Inside a harvester's saw box, one corner of the removable hatch needs a support. The same part must catch the loose end of a broken saw chain.
- Datum: the sprocket's axis. The support stands 27 mm outboard of it and 82 mm below.
- The steel wall and the hatch's inner face are 50.8 mm apart.
- The hatch is 9.5 mm thick, with an 11 mm hole for an M10 × 25 screw.
- Turning parts near it reach 69 mm from the sprocket's axis.
- The motor can pull a caught chain with 0.73 kN. The chain weighs 0.55 kg and runs at 36 m/s, so expect blows.
- Wet sawdust and chain oil.
- 60 a year.

A plain round post does both jobs, and a chain can wrap round it without meeting a sharp edge. I turn it from 22 mm S355 bar, 50.8 mm long, and weld its foot to the wall. The screwed hatch then supports the other end.

The post's axis is 86 mm from the sprocket's, so an 11 mm radius leaves 6 mm to the nearest turning part. The motor's steady pull, taken at mid-length between two supports, causes only about 9 MPa. The rest of the section is there for the blow, which has to be tested.

The free end has an M10 thread 18 mm deep. The screw enters it by about 15 mm, so it never reaches the bottom. A 0.8 mm chamfer breaks the end's outer edge.

The part in OpenSCAD (millimetres):

```openscad
// Cover post. The origin is the centre of its foot, on the wall, not the sprocket's axis; z runs along the post to the hatch.

$fn = 96;

T51 = 50.8;
LEAD = 0.8;
PITCH = 1.5;  // M10
POST_D = 22;
eps = 0.01;

function tap_drill(d, pitch) = d - pitch;

// A blind thread, going down from z = 0, drilled three pitches deeper.
module tapped(d, deep, pitch = PITCH, tip = 140) {
    core = tap_drill(d, pitch) / 2;
    floor_z = deep + 3 * pitch;
    rotate_extrude()
        polygon([
            [0, eps],
            [d / 2, eps],
            [d / 2, -deep],
            [core, -deep],
            [core, -floor_z],
            [0, -floor_z - core / tan(tip / 2)]
        ]);
}

module post(long) {
    r = POST_D / 2;
    difference() {
        rotate_extrude()
            polygon([[0, 0], [r, 0], [r, long - LEAD], [r - LEAD, long], [0, long]]);
        translate([0, 0, long])
            tapped(10, 18);
    }
}

// the chain catcher
module cover_post() {
    post(T51);
}

cover_post();
```
